Each track roller of a small crawler turns on sealed ball bearings on a fixed 20 mm bolt. The bolt passes through both webs of a powder-coated beam. Something must keep the outer bearing at its distance from the outer web.

Requirements:
- from the web's inner face to the bearing's inner ring: 27.0 mm;
- the complete stack needs 0.6 mm of play to drop in between the webs, and this part provides it; the bolt then draws the webs together;
- the inner ring's face is 28.6 mm across, and the rubber seal begins right outside it;
- side thrust on a slope up to 1.8 kN, plus the bolt's clamping force, whose tightening can be set to suit;
- mud and water all year.

2,400 are needed annually.

This is a plain sleeve on the bolt, turned from S235 bar and zinc plated against the mud.

Its length is the gap less the play: 27.0 − 0.6 = 26.4 mm. The outside is 28 mm, so it bears on nearly the whole inner ring and never touches the seal. The bore of 20.4 mm slides over the bolt after plating. Both outer edges have a 0.3 mm chamfer, which keeps burrs away from the seal.

The bearing's inner ring is rounded at its bore, by up to 1.5 mm, so the chamfered end meets it only from 23 to 27.4 mm across: 174 mm² of contact. Side thrust of 1.8 kN is only 10 MPa there. Clamping decides: at 235 MPa the end yields at about 41 kN, less than a fully tightened M20 bolt of class 8.8 can give. The bolt's torque must be set below that, which is enough to close 0.6 mm between thin webs.

CAD program (CadQuery, mm):

```python
"""Roller spacer short."""

import cadquery as cq

WALL = 4  # hull, beams and hood
TRACK_Y = 405
WHEEL_SPAN = 60
BEAM_Y = 466
SPACER_D, SPACER_BORE = 28, 20.4
AXLE_PLAY = 0.6  # lets a wheel and its spacers in between the coated webs; the axle bolt draws it up
OUTER_GAP = BEAM_Y - WALL - TRACK_Y - WHEEL_SPAN / 2 - AXLE_PLAY

sleeve = (
    cq.Workplane("XY")
    .circle(SPACER_D / 2)
    .extrude(OUTER_GAP)
    .edges("%CIRCLE")
    .chamfer(0.3)
    .faces(">Z")
    .workplane()
    .hole(SPACER_BORE)
)

result = sleeve
```
